Design the shaft of a drone's lift motor. Take zero at the outer end face of the lower bearing, and measure toward the propeller.

- Bearings with 25 mm bores sit at 0 to 7 and 38 to 45 mm. Their outer rings are held against shoulders between them.
- The rotor's hub has a 24.96 mm bore and fills 45 to 79.6 mm. It is pressed on, and rests on the upper bearing.
- The propeller's clamp plate, with a 28.3 mm hole, lies at 80 to 84.8 mm and needs centring.
- A fixed tube of 19.05 mm diameter passes up the middle in some motors and must not be touched.
- Thrust is up to 240 N in either direction. Motor torque goes from hub to blades directly.
- Wet, with farm chemicals.
- 400,000 a year.

The standing tube makes this a hollow shaft, so I turn it from thick tube in 303 stainless, which machines freely and needs no coating. One chucking keeps the seats true to each other.

The bore is 20.5 mm and leaves 0.7 mm all round the tube. Outside it is 25.01 mm: a light press in the bearings and 0.05 mm of interference in the hub.

Thrust toward the mount goes from the hub straight into the upper bearing. For thrust the other way, a 28 mm collar sits on top of the hub, and a circlip in a 23.9 mm groove bears on the lower bearing. The groove's side sees 240 / 43 = 6 MPa, and 1.7 mm of wall remains under it.

The collar is 3 mm high, so it enters the clamp plate's hole and centres it. The whole shaft is 86.6 mm long, including 4 mm beyond the lower bearing for the groove and its land.

The model, in CadQuery:

```python
"""Motor shaft. Hollow, so that the fixed tube can stand still inside it. The brief's zero, the lower bearing's outer end face, is at z = 55."""

import cadquery as cq

BEARING_ID = 25
BEARING_Z = (55, 93)
HUB_TOP = 134.6
SHAFT_Z, SHAFT_BORE, COLLAR_D, COLLAR_H = 51, 20.5, 28, 3
CLIP_GROOVE = 23.9
CLIP_SLOT = 1.3


def shaft_profile():
    """Outside of the motor shaft, from the circlip end to the collar."""
    r, groove = BEARING_ID / 2 + 0.005, BEARING_Z[0]
    return [(r - 0.5, SHAFT_Z), (r, SHAFT_Z + 0.8), (r, groove - CLIP_SLOT), (CLIP_GROOVE / 2, groove - CLIP_SLOT), (CLIP_GROOVE / 2, groove), (r, groove), (r, HUB_TOP),
            (COLLAR_D / 2, HUB_TOP), (COLLAR_D / 2, HUB_TOP + COLLAR_H)]


shaft = (
    cq.Workplane("XZ")
    .polyline([(SHAFT_BORE / 2, SHAFT_Z), *shaft_profile(), (SHAFT_BORE / 2, HUB_TOP + COLLAR_H)])
    .close()
    .revolve(360, (0, 0), (0, 1))
)

result = shaft
```
